A mower's battery stands on a hatch that is put in from below; this part keeps it there when the machine is turned over. Datum: middle of the battery's underside, z up.

- Battery: 96 long, 46 wide and 72 mm high, 640 g.
- Two posts on the hatch, at the middle of the length and y = ±29.5, end at z = 11. Each has a pilot hole for a 3.5 mm screw with a 6.6 mm head.
- A foam pad, 16 × 36 × 3 mm, lies on the battery and is to be squeezed to 2 mm.
- Hatch, battery and strap pass together through an opening 72 mm wide.
- Leads cross above z = 82.
- Load: 5 g upside down, or 31 N.
- Dry, closed space, with some condensation.
- Needed: 10,000 a year.

A bent strip over the battery does the job with two screws. I take galvanised steel, 16 × 1 mm, pierced, cropped and bent from coil; the zinc is enough against condensation.

- The legs stand 46.4 mm apart inside, 0.2 mm clear of the battery on each side. The top's underside lies at z = 74, which squeezes the pad to 2 mm.
- The strap is 69.4 mm across its feet, so it passes the 72 mm opening.
- 4 mm holes at ±29.5 mm leave the screw heads 1 mm clear of the bends, which have an inner radius of 1 mm.
- At 31 N, spread over the 36 mm pad, and with the corners taken as hinges, the top bends with 15.7 × (23.7 - 9) = 231 N mm. Over a section modulus of 2.67 mm³ that is 87 MPa, well within this steel.

The part in OpenSCAD (millimetres):

```openscad
// Battery strap. It runs along x here, the brief's y; the origin is at the end of one foot, on its underside and midway across the strip.
//
// The brief's datum lies at x = 34.7, z = -11. BATTERY_Z and STRAP_FOOT_Z are heights above the ground.

$fn = 96;
eps = 0.01;

CLEAR_3_5 = 4;
BATTERY = [96, 46, 72];
BATTERY_Z = 61;
STRAP_W = 16;
STRAP_T = 1;
STRAP_R = 1;
STRAP_FOOT = 9.5;
STRAP_FOOT_Z = 72;
STRAP_HOLE_Y = 29.5;
BATTERY_PAD_GAP = 2;
STRAP_RISE = BATTERY_Z + BATTERY[2] + BATTERY_PAD_GAP - STRAP_FOOT_Z - 2 * STRAP_R - STRAP_T;
STRAP_LEGS = [STRAP_FOOT, STRAP_RISE, BATTERY[1] + 0.4 - 2 * STRAP_R, STRAP_RISE, STRAP_FOOT];
STRAP_BENDS = [90, -90, -90, 90];
STRAP_HALF = BATTERY[1] / 2 + 0.2 + STRAP_T + STRAP_R + STRAP_FOOT;

function polar(r, degrees) = [r * cos(degrees), r * sin(degrees)];

STRAP_SCREWS = [for (side = [-1, 1]) [0, side * STRAP_HOLE_Y]];

// One edge of a folded strip, at a distance out to the left of its centre line; mid is the centre line's bend radius.
function folded_edge(legs, bends, mid, out, at, heading = 0, i = 0) =
    let (
        end = at + polar(legs[i], heading),
        normal = polar(1, heading + 90)
    )
    i == len(bends)
        ? [at + normal * out, end + normal * out]
        : let (
            bend = bends[i],
            turn = sign(bend),
            centre = end + normal * turn * mid,
            from = heading - turn * 90,
            steps = ceil($fn * abs(bend) / 360)
        )
        concat(
            [at + normal * out],
            [for (k = [0 : steps - 1]) centre + polar(mid - turn * out, from + bend * k / steps)],
            folded_edge(legs, bends, mid, out, centre + polar(mid, from + bend), heading + bend, i + 1)
        );

// A strip that starts along +x on z = 0: straight legs, with bends of inner radius r between them (positive folds up).
module folded(legs, bends, width, t, r) {
    lower = folded_edge(legs, bends, r + t / 2, -t / 2, [0, t / 2]);
    upper = folded_edge(legs, bends, r + t / 2, t / 2, [0, t / 2]);
    rotate([90, 0, 0])
        linear_extrude(height = width, center = true)
            polygon(concat(lower, [for (k = [len(upper) - 1 : -1 : 0]) upper[k]]));
}

module strap() {
    difference() {
        folded(STRAP_LEGS, STRAP_BENDS, STRAP_W, STRAP_T, STRAP_R);
        for (screw = STRAP_SCREWS)
            translate([STRAP_HALF + screw[1], 0, -eps])
                cylinder(d = CLEAR_3_5, h = STRAP_T + 2 * eps);
    }
}

strap();
```
